- Links the piston of a small gripper to its two jaws: 3.4 mm of stroke along z must move the jaws 3 mm each, in opposite directions along x.
- Datum: centre of the jaw grooves' engagement, gripper open, z towards the piston.
- Jaws: flat faces at y ±0.75, each with a groove 2.6 wide and 1.75 deep, 41.6° from z; the one at −y leans towards +x, the other towards −x. Backlash at a jaw 0.02 at most.
- Needles of 1.5 mm at x ±4.5 between the jaws; they must stay in place.
- Housing: 5.0 bore from z 2.2 to 6.0, then a ring seal for a 5 mm rod, in a seat that ends at z 8.0.
- Piston: underside at z 13.3, with a socket 5.0 across and 4.2 over its flats, which face ±y, 1.2 deep; held by an M2.5 screw that enters 3.7.
- Thrust 101 N; each jaw pushes back with up to 47 N.
- Greased, 10,000 a year.

Both jaws hang on two small sloping faces, so these must be hard and exact. I mould the rod in 16MnCr5 powder, case harden it, and grind stem, pads and lugs.

The lugs are 2.585 wide, which in a 2.6 groove gives the jaw 0.02 of play along x. They stand 1.6 high, short of the groove's floor. The jaws push them opposite ways and so twist the head. It is therefore 7.4 wide, which just clears the needles and keeps them apart, and thin pads bring it to 1.46 between faces 1.5 apart. The pads touch before a lug can bind.

The neck is 1.2 thick up to z 5.6. After 3.4 of stroke the round 4.96 stem then still starts at the bore's edge. At 101 N the neck sees about 17 MPa.

The top has two flats, 4 apart, to clock the piston. They run out at a slope, over which the seal slides at assembly.

The model, in CadQuery:

```python
"""Wedge rod. Round stem, flat T-shaped head, and a slanted lug on each face of the head"""

from math import atan2, cos, degrees, radians, tan
import cadquery as cq

GUIDE_H = 13.7
LEAD_IN = 0.3
JAW_STROKE = 3
PISTON_STROKE = 3.4
BACKLASH = 0.02  # of a jaw on its lug, at most: both are ground and paired, so that the end positions repeat; the ramps make up for it
RAMP = degrees(atan2(JAW_STROKE + BACKLASH, PISTON_STROKE))
PITCH = {2: 0.4, 2.5: 0.45, 3: 0.5, 4: 0.7}
DRILL_POINT = 140
RUN_OUT = 1.75  # pitches of drilled hole under a thread
MOUTH = 0.15  # chamfer on holes
BORE_DEPTH = 11
CHANNEL_H = 8.7
SPIGOT_H = 2
COLLAR_H = 0.7
JAW_TOP = 8.5
TAB_H = 8
SLOT_W = 2.6
ROD_BORE, ROD_PLAY = 5, 0.04
ROD_D = ROD_BORE - ROD_PLAY
HEAD_L, HEAD_H, HEAD_T, HEAD_R, NECK_R = 7.4, 4, 1.2, 0.4, 0.3
PAD_H, PAD_GAP = 0.13, 3.4  # ground pads on each side of a lug take the head's twist before the lug can bind
LUG_L, LUG_H = 4, 1.6
LUG_W = SLOT_W - BACKLASH * cos(radians(RAMP))
LUG_Z = JAW_TOP - HEAD_H / 2
NECK_TOP = CHANNEL_H + PISTON_STROKE - LUG_Z
ROD_FLATS, ROD_FLAT_H, ROD_THREAD, ROD_THREAD_DEPTH = 4, 2, 2.5, 4.5
PISTON_H = BORE_DEPTH - SPIGOT_H - COLLAR_H - PISTON_STROKE
SOCKET_DEPTH = 1.2
Z_GUIDE = TAB_H
Z_JOINT = Z_GUIDE + GUIDE_H
Z_PISTON = Z_JOINT + BORE_DEPTH - PISTON_H
ROD_TOP = Z_PISTON + SOCKET_DEPTH - Z_GUIDE - LUG_Z


def point_length(d):
    return d / 2 / tan(radians(DRILL_POINT / 2))


def core_depth(thread, depth):
    return depth + RUN_OUT * PITCH[thread]


def tapped(thread, depth):
    """The room of a chamfered, tapped blind hole, down from z = 0."""
    r, core, deep = thread / 2, thread - PITCH[thread], core_depth(thread, depth)
    return (
        cq.Workplane("XZ")
        .polyline([(0, 0), (0, -deep - point_length(core)), (core / 2, -deep), (core / 2, -depth), (r, -depth), (r, -MOUTH), (r + MOUTH, 0)])
        .close()
        .revolve(360, (0, 0), (0, 1))
    )


def head_pads():
    """The outline of the two pads on one face of the wedge's head."""
    return (
        cq.Sketch()
        .rect(HEAD_L, HEAD_H)
        .vertices()
        .fillet(HEAD_R)
        .reset()
        .rect(2 * HEAD_L, PAD_GAP, angle=90 - RAMP, mode="s")
    )


rod = cq.Workplane("XY").circle(ROD_D / 2).extrude(ROD_TOP).faces(">Z").edges().chamfer(LEAD_IN)

# The neck passes between the jaws
neck = (
    cq.Workplane("XY")
    .box(2 * HEAD_L, ROD_BORE, 2 * NECK_TOP)
    .edges("|X")
    .fillet(NECK_R)
    .translate((0, (HEAD_T + ROD_BORE) / 2, 0))
)
rod = rod.cut(neck).cut(neck.mirror("XZ"))

# Two flats clock the piston; they run out at a slope, over which the rod seal slides
flat = (
    cq.Workplane("XY")
    .box(2 * HEAD_L, ROD_BORE, 2 * ROD_FLAT_H)
    .edges("|X")
    .chamfer((ROD_BORE - ROD_FLATS) / 2)
    .translate((0, (ROD_FLATS + ROD_BORE) / 2, ROD_TOP))
)
rod = rod.cut(flat).cut(flat.mirror("XZ"))

head = cq.Workplane("XY").box(HEAD_L, HEAD_T, HEAD_H).edges("|Y").fillet(HEAD_R)
rod = rod.union(head)

cheek = cq.Workplane("XZ", origin=(0, -HEAD_T / 2, 0))
pads = cheek.placeSketch(head_pads()).extrude(PAD_H)
lug = cheek.slot2D(LUG_L, LUG_W, 90 - RAMP).extrude(LUG_H).faces("<Y").edges().chamfer(LEAD_IN)
for turn in (0, 180):
    rod = rod.union(pads.rotate((0, 0, 0), (0, 0, 1), turn))
    rod = rod.union(lug.rotate((0, 0, 0), (0, 0, 1), turn))

result = rod.cut(tapped(ROD_THREAD, ROD_THREAD_DEPTH).translate((0, 0, ROD_TOP)))
```
